A hold-down clamp needs 5,000 arms a year to carry its screw out from a flat steel column, sliding freely by hand when slack and locking itself on the column when the screw pushes back with 2.5 kN, away from the table. Taking the column's axis as datum, the column is 19 x 7.5 mm with rounded edges, hardened to 44 HRC and finely toothed on the edge facing the screw, and the screw is Tr12 x 3, parallel to it at 89.5 mm. The screw's handle, with a 19 mm face, stops against the arm on one side and a swivel pad with a tapered 10 mm neck stops on the other; count on a friction coefficient of 0.15, with spatter and dust about.

Self-locking sets the eye's length. It must be under 2 × 0.15 × 89.5 = 27 mm; I take 21 mm, which locks down to a coefficient of 0.12. The slot of 19.3 x 7.8 mm leaves 0.3 mm of play, so the arm can tilt and bite.

Each gripping edge then carries 2,500 × 89.5 / 21 = 10.7 kN. That is too much for malleable iron, so the arm is cast in 42CrMo4 and toughened to less than the column's hardness.

It is sand cast with a flat parting along its middle and 2° of draft. The eye is then milled and broached, and the boss threaded. The body tapers from 21 mm deep at the eye to 14 mm at the tip, round a 5.5 mm web. The screw pushes the tip away from the table, so the table side is in tension and gets the 16 mm flange; the back has a 9 mm bead.

The boss is 20 mm across and 16.5 mm long, countersunk at both ends.

CAD program (build123d, mm):

```python
"""Arm."""

from math import radians, tan
from build123d import *

THROAT = 80
RAIL_W = 19
PITCH = 3
FLANK = 15
NUT_BORE, NUT_ROOT, NUT_FLAT = 9, 12.5, 1.03  # pitch diameter 10.75, high in class 7H to allow for the quench
NUT_SINK_D, NUT_SINK_ANGLE = 13, 120
REACH = THROAT + RAIL_W / 2
EYE_FRONT, EYE_L, EYE_RAKE = -15, 21, 1.5
EYE_BACK, EYE_T, FLANGE_W = 16, 14, 16
SLOT_W, SLOT_T, SLOT_R = 19.3, 7.8, 1.5  # the play lets the arm cock and bite
BEAD_W, RAMP_L = 9, 12
WEB_T, ARM_TIP = 5.5, 14
BUTTON_D, BUTTON_T, BUTTON_AT = 6, 8, (-63, 1)  # a round pad on both sides of the web
RIB_T = 5  # the least wall of a steel casting
BOSS_D, BOSS_L = 20, 16.5
CAST_DRAFT, EDGE_R, WEB_R = 2, 1.5, 2
OVERLAP = 0.3  # a cut runs this far past the face it opens


def thread_groove(root_d, open_d, flat):
    """One turn of a trapezoidal groove, starting on +x at z = 0."""
    root, mouth = root_d / 2, open_d / 2
    wide = flat + 2 * abs(mouth - root) * tan(radians(FLANK))
    with BuildPart() as groove:
        with BuildLine() as path:
            Helix(PITCH, PITCH, root)
        with BuildSketch(Plane.XZ):
            Polygon((root, -flat / 2), (mouth, -wide / 2), (mouth, wide / 2), (root, flat / 2), align=None)
        sweep(path=path.line, is_frenet=True)
    return groove.part


def cast_slab(outline, width, radius):
    """A side view of the arm, drafted both ways from the parting, with rounded edges."""
    with BuildPart() as slab:
        with BuildSketch(Plane.YZ):
            Polygon(*outline, align=None)
        extrude(amount=width / 2, taper=CAST_DRAFT)
        fillet(slab.edges().filter_by(lambda edge: abs(edge.center().X) > 0.1), radius)
        mirror(about=Plane.YZ)
    return slab.part


def arm_casting():
    """An eye and a tapered web, with a flange toward the table, a bead at the back and the boss at the tip."""
    front = [(-REACH, ARM_TIP / 2), (EYE_FRONT, EYE_L / 2), (EYE_BACK, EYE_L / 2)]
    back = [(min(y, EYE_BACK - EYE_RAKE), -z) for y, z in reversed(front)]
    inner = [(y, z - RIB_T) for y, z in reversed(front)]
    with BuildPart() as recess:
        with BuildSketch(Plane.YZ.offset(WEB_T / 2)):
            Polygon(*inner[1:], *[(y, -z) for y, z in inner[:0:-1]], align=None)
            offset(amount=OVERLAP, kind=Kind.INTERSECTION)
        extrude(amount=FLANGE_W / 2, taper=-2 * CAST_DRAFT)
        fillet(recess.edges() - recess.edges().group_by(Axis.X)[-1], WEB_R)
    with BuildPart() as boss:
        with Locations((0, -REACH)):
            Cylinder(BOSS_D / 2, BOSS_L + OVERLAP, rotation=(0, 0, -90))
        chamfer(boss.edges().filter_by(GeomType.CIRCLE), EDGE_R / 2)
        with BuildSketch(Plane.XZ.offset(REACH)):  # draft on its ends
            Trapezoid(BOSS_L, BOSS_D, 90 - CAST_DRAFT, rotation=90, align=(Align.CENTER, Align.MIN))
            mirror(about=Plane.YZ)
        extrude(amount=BOSS_D, both=True, mode=Mode.INTERSECT)
    with BuildPart() as arm:
        add(cast_slab(front + back, EYE_T, WEB_R))
        with BuildSketch():  # beyond the eye the back edge thins to a bead
            Polygon((EYE_T / 2, EYE_FRONT), (BEAD_W / 2, EYE_FRONT - RAMP_L), (BEAD_W / 2, -REACH),
                    (EYE_T, -REACH), (EYE_T, EYE_FRONT), align=None)
            mirror(about=Plane.YZ)
        extrude(amount=EYE_L, both=True, mode=Mode.SUBTRACT)
        add(cast_slab(front + inner, FLANGE_W, EDGE_R))
        add([recess.part, recess.part.mirror(Plane.YZ)], mode=Mode.SUBTRACT)
        with BuildSketch(Plane.YZ), Locations(BUTTON_AT):
            Circle(BUTTON_D / 2)
        extrude(amount=BUTTON_T / 2, both=True, taper=2 * CAST_DRAFT)
        add(boss.part)
    return arm.part


with BuildPart() as arm:
    add(arm_casting())
    with BuildSketch():
        RectangleRounded(SLOT_T, SLOT_W, SLOT_R)
    extrude(amount=EYE_L, both=True, mode=Mode.SUBTRACT)
    with Locations((0, -REACH)), Locations(Plane.XY.offset(BOSS_L / 2), Plane.YX.offset(BOSS_L / 2)):
        CounterSinkHole(NUT_BORE / 2, NUT_SINK_D / 2, BOSS_L, NUT_SINK_ANGLE)
    groove, turns = thread_groove(NUT_ROOT, NUT_BORE - OVERLAP, NUT_FLAT), round(BOSS_L / 2 / PITCH) + 1
    for turn in range(-turns, turns):
        add(Pos(0, -REACH, turn * PITCH) * groove, mode=Mode.SUBTRACT)

result = arm.part
```
